- Joins the sole of a robot's left foot to its ankle roll drive.
- Datum: the roll axis, fore and aft. x outboard, y rearward, z up.
- Sole plate: top face at z −43.1. Its screws come from below at (3, −18.5), (23, −18.5), (6, 16) and (20, 16), M2.
- Drive: front horn face at y −25.2, eight M2 threads evenly on a 16 mm circle, one straight up, 10 mm hub already fitted. At the rear a bush with an 8 mm seat; this part's inner face at y 24.2, ±0.4.
- The ankle rolls 25° each way. The lower leg's outer cheek then dips to z −40.5, at x 20.5, y −10. A prong of the ankle's bracket dips to z −40.4, at x 16.4, y −13 to −19.
- Loads: 1.05 N·m of roll torque when standing on the outer edge, 2.8 at stall. Standing on the heel puts 35 N on the rear bush.
- Carpet and hard floors, indoors. A year's need is 100.

The lower leg dips almost to the sole, so whatever lies on the sole must be thin. A web of 1.52 mm sheet has its top at z −41.6 and leaves 1.1 mm at full roll. The same 5052 sheet folds up into a front and a rear cheek, which makes a laser-cut and bent U.

Press-in nuts in the web take the sole's screws. They stand 2 mm above it, to z −39.6, so they are set beside the places where the cheek and the prong dip. The outer front one, at x 23, is only 1 mm inside the web's edge, so the web has an ear of 4 mm radius round it.

The front cheek carries the roll torque. Over its 28 mm width even a stalled servo gives 2800 / (1.52 × 28² / 6) = 14 MPa. It ends in a half ring with five holes that slides over the hub. The web between this cheek and the front nuts works harder. The nuts are 20 mm apart, so a stalled servo pulls one with 2800 / 20 = 140 N, and its rim is 5.2 mm from the middle of the cheek's sheet. Half the web's width bends there: 140 × 5.2 / (14 × 1.52² / 6) = 135 MPa, which holds against the 195 MPa or so at which 5052-H32 yields. The rear cheek carries only the bush and narrows to about 12 mm: 35 / (12 × 1.52) = 2 MPa.

CAD program (build123d, mm):

```python
"""Left foot bracket."""

import math
from build123d import *

ANKLE_Z = 26
T = 1.52  # bracket sheet
R = T  # inside bend radius
M2_CLEAR = 2.2
NUT_HOLE = 3
SERVO_W = 20
SERVO_H = 38
LUG_H = 1.2
HALF = SERVO_H / 2 + LUG_H
EAR = 2.7  # metal round a screw's centre
HORN_UP = 5
HORN_R = 10.5
HORN_PCR = 8
IDLER_UP = 4
HORN_FACE, IDLER_FACE = HALF + HORN_UP, HALF + IDLER_UP
IDLER_EYE = 8
BUSH_SEAT = 8
STACK = SERVO_W / 2  # half the height from the ankle's pitch axis to its roll axis
YOKE_IN, YOKE_OUT = -4, 24
PAD_T, SOLE_T = 1, 1.9
SOLE_Z = PAD_T + SOLE_T
FOOT_OUT = 13
ANKLE_DROP = ANKLE_Z + 2 * STACK - SOLE_Z - T
TOE_SCREW, HEEL_SCREW = (10, -18.5), (7, 16)  # the front nuts stand wide of the ankle's prong
FOOT_SCREWS = [(side * x, y) for side in (-1, 1) for x, y in (TOE_SCREW, HEEL_SCREW)]
NUT_EAR = 4  # metal round the outer front nut's centre


def outline(*corners, mode=Mode.ADD):
    """A closed outline in the open sketch; a third number rounds its corner."""
    with BuildSketch() as figure:
        Polygon(*[c[:2] for c in corners], align=None)
        for c in corners:
            if len(c) > 2:
                fillet(figure.vertices().sort_by_distance((c[0], c[1], 0))[0], c[2])
    add(figure.sketch, mode=mode)


def panel(u0, u1, v0, v1, radius=0, mode=Mode.ADD):
    rounding = (radius,) if radius else ()
    outline(*[(*c, *rounding) for c in ((u0, v0), (u1, v0), (u1, v1), (u0, v1))], mode=mode)


def holes(centres, diameter):
    with Locations(*centres):
        Circle(diameter / 2, mode=Mode.SUBTRACT)


def bend(start, end, first, second, t=T):
    """A right-angle bend, inside radius t, on the inside corner from start to end; its legs run toward first and second."""
    start, end, first, second = map(Vector, (start, end, first, second))
    with BuildSketch(Plane(start + (first + second) * t, x_dir=-first, z_dir=first.cross(second))) as quarter:
        Circle(2 * t)
        Circle(t, mode=Mode.SUBTRACT)
        Rectangle(3 * t, 3 * t, align=Align.MIN, mode=Mode.INTERSECT)
    extrude(quarter.sketch, amount=(end - start).length, dir=(end - start).normalized())


def horn_eye(centre, opening):
    """The half ring with five screw holes that slides onto a horn's hub."""
    with Locations(Pos(*centre) * Rot(Z=opening)):
        Circle(HORN_PCR - 1, mode=Mode.SUBTRACT)
        Rectangle(2 * HORN_R, 2 * HORN_PCR, align=(Align.MIN, Align.CENTER), mode=Mode.SUBTRACT)
        SlotArc(Edge.make_circle(HORN_PCR, start_angle=90, end_angle=270), 2 * EAR)
        with PolarLocations(HORN_PCR, 5, 90, 180, endpoint=True):
            Circle(M2_CLEAR / 2, mode=Mode.SUBTRACT)


def idler_eye(centre):
    with Locations(centre):
        Circle(IDLER_EYE)
        Circle(BUSH_SEAT / 2, mode=Mode.SUBTRACT)


def stirrup_bends(u0, u1, height):
    """The two bends between a link's web and the cheeks that reach back to horn and idler."""
    toward = (0, 0, -math.copysign(1, height))
    bend((u0, -HORN_FACE, height), (u1, -HORN_FACE, height), (0, 1, 0), toward)
    bend((u0, IDLER_FACE, height), (u1, IDLER_FACE, height), (0, -1, 0), toward)


low = R - ANKLE_DROP
with BuildPart() as bracket:
    with BuildSketch(Plane.XZ.offset(HORN_FACE)):
        outline((YOKE_IN, low), (YOKE_OUT, low), (YOKE_OUT, -10, 8), (6.5, 7.5), (YOKE_IN, -6))
        horn_eye((0, 0), 135)
    extrude(amount=T)
    with BuildSketch(Plane.XZ.offset(-IDLER_FACE)):
        outline((YOKE_IN, low), (YOKE_OUT, low), (YOKE_OUT, -30, 3), (9, -20, 8), (7.5, 0), (YOKE_IN, 0))
        idler_eye((0, 0))
    extrude(amount=-T)
    with BuildSketch(Plane.XY.offset(-ANKLE_DROP)):
        panel(YOKE_IN, YOKE_OUT, R - HORN_FACE, IDLER_FACE - R)
        with Locations((FOOT_OUT + TOE_SCREW[0], TOE_SCREW[1])):
            Circle(NUT_EAR)
        holes([(FOOT_OUT + x, y) for x, y in FOOT_SCREWS], NUT_HOLE)
    extrude(amount=-T)
    stirrup_bends(YOKE_IN, YOKE_OUT, -ANKLE_DROP)

result = bracket.part
```
